- The front of a gear case: it takes the screw's forward thrust, up to 6,100 N, and carries the actuator's cover tube.
- Datum: screw axis, front face of the gear housing z = 0. A gasket fills the first 0.4 mm.
- Housing: M5 screws from behind at (±21.5, ±27), tips at z 8.5; 4 mm dowels at (0, ±30), to z 8.2.
- Thrust bearing, 35 mm across, meets this part at z 22.6. A 19.9 mm sleeve turns on the axis in front of it.
- Two brake springs, 45 mm across, each have a flat tang 2.5 mm wide along +x, at z 5.4 and 7.6, out to radius 28.4. They must not turn, at up to 10 N m.
- Cover tube: M50x1 from z 28 to 36, then a 50.6 mm land to z 41, with a 1.5 mm O-ring.
- A motor 77.6 mm across lies at x −70.
- Air must pass into the tube. Pressure-washed outdoors.
- 20,000 a year.

The part is a deep cup with a socket on top, so it is die cast in A380. Joint, thrust face and holes are milled, and the tube seat is bored and threaded.

A 5.4 mm wall separates the brake room from the tube seat. The bearing presses on it between 35 mm and the 22.5 mm hole, 565 mm², or 11 MPa at 6,100 N. The hole clears the turning sleeve.

For the spring tangs, a 10 mm wide rib stands on the room's wall with one slot, 3.6 mm wide at its mouth. The slot runs in the die's draw direction, so both tangs go in from behind. Its round outer end lies at x 30.5, so the flanks run straight to x 28.7, past the tangs' ends, and take their load. At z 8.35, the front of the 1.5 mm thick front tang, draft leaves the slot 2.82 mm wide, 0.16 mm more than the tang on each side. With its end at x 29.5 the slot would be too short: the round end has a radius of only 1.41 mm there, the tang's corners need 1.43 mm, and the tangs would bear on their corners. Outside the slot, 5 mm of wall remains.

In the socket, a relief ends the thread, and a 52.9 mm groove leaves the 1.5 mm O-ring 1.15 mm of depth. The M5 holes are blind, with 1.6 mm of metal over them against washing water. On the motor's side the outline stops at x −30.5. A 3 mm hole beside the bearing lets air into the tube.

The model, in build123d:

```python
"""Tube flange."""

import math
from build123d import *

CENTRES = 70  # screw axis to motor axis
EDGE = 0.3
CASE_H, CASE_END, CORNER_X, CORNER_R, FLANGE_SIDE = 71, 35.5, 25.5, 4, 30.5
FLANGE_Z = 13
SOCKET_Z = 41
SOCKET_D = 59
JOINT = 0.4
WALL, FRONT_WALL, BOSS_D, ROOT_R = 3, 4, 10, 0.8
FLANGE_SCREWS = [(x, y) for x in (21.5, -21.5) for y in (27, -27)]
FLANGE_DOWELS = [(0, 30), (0, -30)]
SCREW_D = 5
FLANGE_TAP = 9.5
DOWEL_D = 4
DOWEL_DEPTH = 8.5
BREATHER_D, BREATHERS = 3, [(-14, 14), (-CENTRES, -23)]  # air holes in the gear case; only the first is in this part
THRUST_T = 4
HUB_D = 20
COLLAR_T = 5
RING_WEB = 7.5
LINING_T = 1.5
BRAKE_MID_Z, POCKET_D, TANG_SLOT, END_PLAY = 6.5, 46, 3.6, 0.6
RING_OFFSET = COLLAR_T / 2 + LINING_T
BRAKE_FRONT_Z, BRAKE_REAR_Z = (BRAKE_MID_Z + way * (RING_OFFSET + RING_WEB + THRUST_T) for way in (1, -1))
THRUST_FACE_Z = BRAKE_FRONT_Z + END_PLAY
TUBE_Z, TUBE_THREAD, TUBE_THREAD_L, TUBE_SEAT = 28, 50, 8, 50.6  # M50x1, and a land for the O-ring
SOCKET = [(TUBE_THREAD, TUBE_Z, TUBE_Z + TUBE_THREAD_L), (TUBE_SEAT + 0.1, TUBE_Z + TUBE_THREAD_L, SOCKET_Z)]
SOCKET_RELIEF, SOCKET_GROOVE = (TUBE_THREAD + 0.2, TUBE_Z + 0.1, TUBE_Z + 2.1), (52.9, 37.4, 39.5)


def circles(d, z=0, places=((0, 0),)):
    with BuildSketch(Plane.XY.offset(z)) as sketch:
        with Locations(*places):
            Circle(d / 2)
    return sketch.sketch


def case_outline(flange=False, inset=0, bosses=(), boss_d=BOSS_D):
    """The gear case seen from the front, or only its tube flange. With an inset it is the room inside, less the bosses on the wall."""
    top = CASE_H / 2
    back, nose = (-CORNER_X, -FLANGE_SIDE) if flange else (-CENTRES, -CENTRES - top)
    with BuildSketch() as sketch:
        with BuildLine():
            ThreePointArc((CORNER_X, -top), (CASE_END, 0), (CORNER_X, top))
            Line((CORNER_X, top), (back, top))
            ThreePointArc((back, top), (nose, 0), (back, -top))
            Line((back, -top), (CORNER_X, -top))
        make_face()
        fillet(sketch.vertices().filter_by(lambda v: abs(v.X) < CASE_END), CORNER_R)
        if inset:
            offset(amount=-inset)
        for x, y in bosses:
            outward = math.degrees(math.atan2(y, x - (0 if flange else min(max(x, -CENTRES), 0))))
            with Locations(Location((x, y), outward) * Pos(boss_d, 0)):
                SlotCenterToCenter(2 * boss_d, boss_d, mode=Mode.SUBTRACT)
        if bosses:
            offset(amount=-1.8)
            offset(amount=1.8)  # rounds the inside corners
    return sketch.sketch


def inside_corners(part, z):
    """Where walls and bosses rise from the floor at z."""
    return part.edges().filter_by_position(Axis.Z, z - 0.01, z + 0.01).filter_by(Edge.is_interior)


ceiling = FLANGE_Z - FRONT_WALL
with BuildPart() as part:
    extrude(Pos(Z=JOINT) * case_outline(flange=True), FLANGE_Z - JOINT, dir=(0, 0, 1), taper=1.5)
    fillet(part.edges().group_by(Axis.Z)[-1], 1)
    with BuildSketch(Plane.XZ) as socket:
        Polygon((0, ceiling), (SOCKET_D / 2 + 3, ceiling), (SOCKET_D / 2 + 3, FLANGE_Z), (SOCKET_D / 2 + 0.25, FLANGE_Z),
                (SOCKET_D / 2 - 0.25, SOCKET_Z), (0, SOCKET_Z), align=None)
        fillet(socket.vertices().filter_by(lambda v: abs(v.X - SOCKET_D / 2) < 1), 1.8)
    revolve(axis=Axis.Z)
    extrude(Pos(Z=JOINT) * case_outline(flange=True), SOCKET_Z, dir=(0, 0, 1), taper=1.5, mode=Mode.INTERSECT)
    # Brake room; the rib on its wall has a slot for the tangs of the wrap springs
    extrude(Pos(Z=JOINT) * case_outline(True, WALL + 0.5, FLANGE_SCREWS + FLANGE_DOWELS), ceiling - JOINT, dir=(0, 0, 1), taper=3.3, mode=Mode.SUBTRACT)
    with BuildSketch(Plane.XY.offset(JOINT)):
        with Locations((28, 0)):
            Rectangle(10.5, 10)
    extrude(amount=ceiling, taper=-3.3)
    extrude(circles(POCKET_D + 2.5, JOINT), THRUST_FACE_Z - JOINT, taper=2.1, mode=Mode.SUBTRACT)
    fillet(inside_corners(part, ceiling), ROOT_R)
    with BuildSketch(Plane.XY.offset(JOINT)):
        with Locations((24, 0)):  # its flanks run straight past the ends of the tangs
            SlotOverall(13, TANG_SLOT)
    extrude(amount=ceiling + 0.6, taper=2.8, mode=Mode.SUBTRACT)
    # Threaded seat of the cover tube
    for d, start, end in (*SOCKET, SOCKET_RELIEF, SOCKET_GROOVE):
        extrude(circles(d, start), end - start, mode=Mode.SUBTRACT)
    chamfer(part.edges().group_by(Axis.Z)[-1].sort_by(SortBy.RADIUS)[0], EDGE)
    extrude(circles(HUB_D + 2.5, THRUST_FACE_Z), TUBE_Z - THRUST_FACE_Z, taper=4, mode=Mode.SUBTRACT)
    extrude(circles(BREATHER_D, THRUST_FACE_Z, BREATHERS[:1]), TUBE_Z, mode=Mode.SUBTRACT)
    extrude(circles(SCREW_D, JOINT, FLANGE_SCREWS), FLANGE_TAP + 1.5, mode=Mode.SUBTRACT)
    extrude(circles(DOWEL_D, JOINT, FLANGE_DOWELS), DOWEL_DEPTH, mode=Mode.SUBTRACT)

result = part.part
```
